The last gear stage of a robot's driven wheel needs its internally toothed ring, which turns with the wheel's end cap.
- Datum: the flat floor of a round recess in the cap, 82 mm in diameter and 15 mm deep.
- Six holes for M4 screws pass the floor on a 72.5 mm circle, the first at 30°. The screws reach 7 mm past it.
- Two pinions of 15 teeth, module 0.8, 20° pressure angle, profile shift +0.3, run 24 mm off the wheel's axis, opposite each other. They end 1 mm short of the floor.
- Ratio: 5 to 1.
- A standing plate lies 16 mm from the floor.
- Wheel torque: 17 N·m rated, 51 N·m peak, at 157 rpm.
- Greased for life and sealed. 400 a year.

Five times 15 gives 75 teeth, and (75 − 15) × 0.8 / 2 = 24 mm matches the pinions' offset. The same +0.3 shift keeps that distance.

At peak, 51 N·m on a 30 mm pitch radius is 1700 N, or 850 N a pinion. Over 14 mm of shared face that is 850 / (14 × 0.8) = 76 N/mm², which a form factor of about 2 turns into some 150 MPa at the tooth root. Quenched and tempered 42CrMo4 bears this without hardening after cutting, so the ring keeps its shape.

It is turned from tube, 81.96 mm outside to slip into the recess and 15 mm long, 1 mm clear of the standing plate. The teeth are broached straight through. The six M4 threads are blind, with 3 mm of steel between thread and tooth root. The screws' holes lead out through the cap, so the ring goes in with retaining compound on its outside and on the face that meets the floor, which keeps the grease from them.

CAD program (CadQuery, mm):

```python
"""Ring gear. The recess's floor lies at z = 52, and the ring reaches from there down to z = 37."""

import math
import cadquery as cq

MODULE = 0.8
RING = 75
SHIFT = 0.3
BACKLASH = 0.06
SLIP = 0.04
RING_D = 82
RING_Z = (37, 52)
RING_PCD = 72.5
PITCH = {3: 0.5, 4: 0.7, 5: 0.8, 6: 1, 8: 1.25}


def circle_of(d, count, start=0):
    return [(d / 2 * math.cos(a := math.radians(start + 360 * k / count)), d / 2 * math.sin(a)) for k in range(count)]


def tapped(body, points, d, depth):
    """Blind threads, with their core drilled three pitches deeper."""
    body = body.faces(">Z").workplane(origin=(0, 0, 0)).pushPoints(points).hole(d, depth)
    core = round(d - PITCH[d], 1)
    return body.faces(">Z").workplane(origin=(0, 0, 0)).pushPoints(points).hole(core, depth + 3 * PITCH[d])


def flank_points(teeth, shift, root, tip, thicker):
    """One involute flank from root to tip, as (radius, angle from the tooth's middle)."""
    pressure, pitch = math.radians(20), MODULE * teeth / 2
    base, involute = pitch * math.cos(pressure), lambda a: math.tan(a) - a
    half = (MODULE * (math.pi / 2 + 2 * shift * math.tan(pressure)) + thicker) / (2 * pitch) + involute(pressure)
    return [(r, half - involute(math.acos(base / r))) for r in (root + (tip - root) * f for f in (0, 0.15, 0.4, 0.7, 1))]


def tooth_radii(teeth, shift):
    pitch = MODULE * (teeth / 2 + shift)
    return pitch - MODULE, pitch + 1.25 * MODULE


def gear(plane, teeth, shift):
    """The outline of the room inside a ring gear, with a tooth on +x."""
    root, tip = tooth_radii(teeth, shift)
    flank, step = flank_points(teeth, shift, root, tip, BACKLASH), 2 * math.pi / teeth
    at = lambda r, a: (r * math.cos(a), r * math.sin(a))
    foot, crest = flank[0][1], flank[-1][1]
    sketch = plane.moveTo(*at(root, -foot))
    for middle in (k * step for k in range(teeth)):
        sketch = (
            sketch
            .spline([at(r, middle - a) for r, a in flank[1:]], includeCurrent=True)
            .threePointArc(at(tip, middle), at(tip, middle + crest))
            .spline([at(r, middle + a) for r, a in flank[-2::-1]], includeCurrent=True)
            .threePointArc(at(root, middle + step / 2), at(root, middle + step - foot))
        )
    return sketch.close()


RING_SCREWS = circle_of(RING_PCD, 6, 30)


def make_ring_gear():
    base = cq.Workplane("XY", origin=(0, 0, RING_Z[0]))
    height = RING_Z[1] - RING_Z[0]
    ring = (
        base.circle((RING_D - SLIP) / 2).extrude(height)
        .faces("<Z").edges().chamfer(0.5)
        .faces(">Z").edges().chamfer(0.8)
    )
    room = gear(cq.Workplane("XY", origin=(0, 0, RING_Z[0])), RING, SHIFT).extrude(height)
    return tapped(ring.cut(room), RING_SCREWS, 4, 9)


result = make_ring_gear()
```
